- Job: carries a small servo gearmotor on a machine frame. 1,500 a year.
- Datum: the gearmotor's axis and its front face, z towards the shaft.
- Gearmotor: 40 mm round face with a 24 h7 pilot, 3 mm high. Four M4 tapped holes on a 34 mm circle, at 45° to x and y. Screw heads and spring washers are 7 mm across.
- Frame, in front: a round 74 mm spigot, more than 3 mm high, centred at x = +3.5, y = 0. Four M4 tapped holes at x = 3.5 ± 13, y = ± 28; their screws come from the gearmotor's side. An opening of 45 mm round the axis takes the gearmotor's screw heads.
- Loads: 7.8 N m about the axis, 245 N sideways at z = 14, 196 N along the axis.
- Indoor air up to 40 °C. Beside the 40 mm body there is little room along x.

The frame's spigot is 74 mm but the room along x is narrow, so I take a 77 mm disc and keep a strip 34 mm wide. Two arcs remain at its ends, 1.5 mm thick and 3 mm high, and they locate on the spigot.

The strip's near edge lies at x = -13.5. Two gearmotor screws sit at x = -12, and their 4.5 mm holes would break through it. A tab out to -17.5 closes them in and leaves 2 mm beyond the washers. The whole width is then 38 mm, less than the body's, but it lies off centre: at x = +20.5 the strip stands 0.5 mm past the body's side, and the machine must leave room for that.

The plate is 5 mm thick, so the 3 mm pilot stays inside it. The peak torque puts only about 63 N on each frame screw, so 6061 aluminium is ample.

It is milled from the front in a vise, then turned over and faced. The tab's inner corners have the cutter's 1.5 mm radius. The pilot bore and frame holes are chamfered at the back, where pilot and screws enter.

The model, in build123d:

```python
"""Bracket."""

from build123d import *

EDGE = 0.3  # lead-in and edge chamfer
CLEARANCE = {2: 2.2, 2.5: 2.7, 4: 4.5}  # ISO 273 holes
BRACKET_D, BRACKET_W, BRACKET_T, BRACKET_OFFSET = 77, 34, 5, 3.5
TAB_W, TAB_REACH = 34, 17.5
TAB_ROOT_R = 1.5  # the cutter's radius
LIP_T, LIP_H = 1.5, 3
HOST_HOLE_D, HOST_PITCH = 5, (26, 56)
PILOT_D = 24
FACE_PCD = 34
FACE_ANGLE = 45
FACE_SCREW = 4
FACE_SCREWS = 4

with BuildPart() as bracket:
    with BuildSketch() as plate:
        with Locations((BRACKET_OFFSET, 0)):
            Circle(BRACKET_D / 2)
            Rectangle(BRACKET_W, BRACKET_D + 2, mode=Mode.INTERSECT)
        Rectangle(TAB_REACH, TAB_W, align=(Align.MAX, Align.CENTER))
        fillet(plate.vertices().filter_by(lambda v: abs(abs(v.Y) - TAB_W / 2) < 0.01 and v.X > 1 - TAB_REACH), TAB_ROOT_R)
    extrude(amount=BRACKET_T)
    with BuildSketch(Plane.XY.offset(BRACKET_T)):
        with Locations((BRACKET_OFFSET, 0)):
            Circle(BRACKET_D / 2)
            Circle(BRACKET_D / 2 - LIP_T, mode=Mode.SUBTRACT)
            Rectangle(BRACKET_W, BRACKET_D + 2, mode=Mode.INTERSECT)
    extrude(amount=LIP_H)
    with Locations(Plane.XY.rotated((180, 0, 0))):
        CounterSinkHole(PILOT_D / 2, PILOT_D / 2 + EDGE, counter_sink_angle=90)  # H7 on the pilot
        with Locations((BRACKET_OFFSET, 0)), GridLocations(*HOST_PITCH, 2, 2):
            CounterSinkHole(HOST_HOLE_D / 2, HOST_HOLE_D / 2 + EDGE, counter_sink_angle=90)
    with PolarLocations(FACE_PCD / 2, FACE_SCREWS, FACE_ANGLE):
        Hole(CLEARANCE[FACE_SCREW] / 2)

result = bracket.part
```
